- Closes the joint between two nickel-plated metal shells against radio leakage from the electronics inside.
- Four straight seats in the lower shell, each 18.2 mm long and 0.4 mm deep below the joint face. The upper shell closes flat over them.
- Usable width of the seat: 0.65 mm at its narrowest, where it is open on both sides; up to 0.1 mm may hang over each edge there.
- Small M1.6 screws draw the shells together, so the closing force must stay low.
- It must stay in its seat while the shells are open on the bench.
- 0 to 70 °C.
- 400,000 a year, four to a module.

The gasket has to conduct from shell to shell and yield under small screws. Silicone filled with nickel-graphite does both, where a metal finger strip would hardly fit on a seat 0.65 wide.

The section is 0.6 x 0.5. Closing to 0.4 squeezes it by 20%, enough for contact along the whole length. Rubber keeps its volume, so the strip spreads to about 0.6 x 0.5 / 0.4 = 0.75. At the narrowest place it then hangs 0.05 over each edge, within the 0.1 allowed.

A plain rectangle can be extruded by the metre and cut to length, with no mould. At 18 long it leaves 0.1 at each end of the seat. A conductive adhesive back holds it in the lower shell during assembly without breaking the electrical path.

The model, in OpenSCAD:

```openscad
// Seam gasket.

$fn = 96;

gasket = [18, 0.6, 0.5];

translate([-gasket.x / 2, -gasket.y / 2, 0])
    cube(gasket);
```
